In each joint of a robot arm, this piece carries a slipping brake star on the hollow motor shaft, at up to 6,060 rpm. Heights count from the rear bearing's inner ring, on which it stands. The shaft's journal is Ø15.005 and ends at 8.3 mm; a 10 × 15 × 4 ball bearing for an inner tube sits directly above it and must run true to the shaft. The star (bore 20.3, ring Ø26, 1.5 thick) has its underside at 5.1. Above it come a 0.6 mm thrust washer whose hole has flats 18.55 apart, a disc spring of up to 240 N and an M20 × 0.5 nut 2 mm thick. An encoder ring, bore 18 and 2 thick, starts at 10.3. The piece must pass a wave spring of bore 18.8 up to 1.5 mm, and a fixed plate of bore 20.6 up to 2.5. The star slips, greased, at up to 0.9 N m. 24,000 are needed a year.

The shaft and the tube's bearing must share one axis, and both are Ø15. So one bore, ground straight through at 14.986 mm, grips both: 0.019 mm tight on the journal and 0.014 on the bearing's outer ring.

The hub is turned and threaded from C45 bar, which can be hardened on the friction face. That face is ground in one holding with the bore, so that the star runs flat. In a square corner at the Ø20 seat the wheel would leave a ridge, and the star could ride on it, as its bore clears the seat by only 0.15 mm a side. So a groove 0.5 mm wide and 0.2 mm deep runs in the face, right round the seat. The flange is Ø30 and 1.8 mm thick, and carries the star's Ø26 ring from the groove outward. At 240 N the pressure is 240 / 185 mm² = 1.3 MPa. The flange also gives a puller something to hold.

Two flats, 18.4 mm across, turn the thrust washer, so the nut isn't rubbed loose. They start 0.4 mm below the star's top, so the washer seats on the star and not on the end of the flats. The foot is Ø17.6 and passes the wave spring with 0.6 mm all round. A Ø17.96 neck takes the encoder ring.

The part in FreeCAD (millimetres):

```python
"""Brake hub. Pressed on the motor shaft. Star, thrust washer and disc spring lie between its flange and the nut.
Its foot, on the rear bearing's inner ring, is at z = 0.5: all heights here are 0.5 more than those counted from that ring."""

import math

import FreeCAD as App
import Part
from FreeCAD import Vector

PLAY = 0.02  # on the radius of pilots and bonded seats
HUB_PRESS = 0.014
REAR_BEARING = (15, 24, 5)  # 6802
TUBE_BEARING = (10, 15, 4)  # 6700
REAR_BEARING_Z = -4.5
HUB_Z = REAR_BEARING_Z + REAR_BEARING[2]
STAR_Z = 5.6
STAR_T = 1.5
STAR_SEAT = 20
CLUTCH_D = 30
HUB_FLANGE = 1.8
GROOVE_W = 0.5  # in the friction face, round the star's seat: the grinding wheel runs out in it
GROOVE_DEPTH = 0.2
HUB_FLATS = 18.4
MOTOR_RING_Z = 10.8
MOTOR_RING_T = 2
MOTOR_RING_BORE = 18
HUB_TOP = MOTOR_RING_Z + MOTOR_RING_T


def section(points):
    """Half section for a revolve about Z: corners (r, z), or (r, z, radius) where it is rounded. The first corner is sharp."""
    corners = [Vector(p[0], 0, p[1]) for p in points]
    edges = []
    start = corners[0]
    for i in range(1, len(points)):
        corner = corners[i]
        if len(points[i]) == 3:
            radius = points[i][2]
            back = (corners[i - 1] - corner).normalize()
            ahead = (corners[(i + 1) % len(corners)] - corner).normalize()
            half = back.getAngle(ahead) / 2
            reach = radius / math.tan(half)
            middle = corner + (back + ahead).normalize() * (radius / math.sin(half) - radius)
            arc_start, arc_end = corner + back * reach, corner + ahead * reach
            edges.append(Part.LineSegment(start, arc_start).toShape())
            edges.append(Part.Arc(arc_start, middle, arc_end).toShape())
            start = arc_end
        else:
            edges.append(Part.LineSegment(start, corner).toShape())
            start = corner
    edges.append(Part.LineSegment(start, corners[0]).toShape())
    return Part.Face(Part.Wire(edges))


def hub_outline(stock=0):
    """Stock is left in the bore and on the friction face, which are ground after hardening."""
    bore, neck = HUB_BORE / 2 - stock, MOTOR_RING_BORE / 2 - PLAY
    foot, r, under = REAR_BEARING[0] / 2 + 1.3, STAR_SEAT / 2, STAR_Z - HUB_FLANGE
    return [(bore + 0.3, HUB_Z), (foot, HUB_Z), (foot, under, 0.5), (CLUTCH_D / 2, under), (CLUTCH_D / 2, STAR_Z + stock),
            (r + GROOVE_W, STAR_Z + stock), (r + GROOVE_W, STAR_Z - GROOVE_DEPTH), (r, STAR_Z - GROOVE_DEPTH), (r, MOTOR_RING_Z - 0.3), (r - 0.3, MOTOR_RING_Z), (neck, MOTOR_RING_Z), (neck, HUB_TOP - 0.3), (neck - 0.3, HUB_TOP),
            (bore + 0.3, HUB_TOP), (bore, HUB_TOP - 0.3), (bore, HUB_Z + 0.3)]


HUB_BORE = TUBE_BEARING[1] - HUB_PRESS
HUB_FLATS_Z = STAR_Z + STAR_T - 0.4

piece = section(hub_outline()).revolve(Vector(0, 0, 0), Vector(0, 0, 1), 360)
flat = Part.makeBox(5, STAR_SEAT, HUB_TOP, Vector(HUB_FLATS / 2, -STAR_SEAT / 2, HUB_FLATS_Z))
for angle in (0, 180):
    piece = piece.cut(flat.rotated(Vector(0, 0, 0), Vector(0, 0, 1), angle))

result = piece
Part.show(result)
```
